- Lid over the hatch through which a robot's backup cells are changed every few years.
- Datum: centre of the hatch, on the outer face of a 3 mm aluminium panel; sizes are width by height.
- The hatch is 76 x 48 with R4 corners.
- Two M3 threads at ±43 across, level with the centre.
- Four standoffs end flush in the panel on an 88 x 42 pattern. They are Ø4.2 and open right through, so they need covering too.
- Room: the panel's own screw heads start 50.7 from the centre at each side, and a socket's flange starts 32 below it.
- Indoors, IP40. No load.
- 500 a year.

Nothing loads this lid, so a flat laser-cut blank does, with no tool to pay for. I use 1.52 mm 5052 sheet, bare and deburred. It is stiff enough over a 48 mm opening.

The standoffs set the size, not the hatch. Their outer edges lie 46.1 mm to the side and 23.1 mm up and down. At 96 x 56 the lid passes them by 1.9 and 4.9 mm, and the hatch by 10 and 4 mm. It still stays 2.7 mm inside the panel's screw heads and 4 mm above the socket.

Two 3.4 mm holes at ±43 take M3 screws, 5 mm from the ends. Corners of R4 leave nothing sharp for the hand that changes the cells.

The model, in CadQuery:

```python
"""Battery cover. The origin lies on the panel's outer face, 93 below the centre of the hatch; y points up and z outward."""

import cadquery as cq

CLEAR = {3: 3.4, 4: 4.5, 5: 5.5, 6: 6.6}
THIN_SHEET = 1.52
HATCH_Z = 93
HATCH_COVER = (96, 56)

HATCH_SCREWS = [(u * (HATCH_COVER[0] / 2 - 5), HATCH_Z) for u in (-1, 1)]

result = (
    cq.Workplane("XY", origin=(0, HATCH_Z, 0))
    .box(*HATCH_COVER, THIN_SHEET, centered=(True, True, False))
    .edges("|Z")
    .fillet(4)
    .faces(">Z")
    .workplane(origin=(0, 0, 0))
    .pushPoints(HATCH_SCREWS)
    .hole(CLEAR[3])
)
```
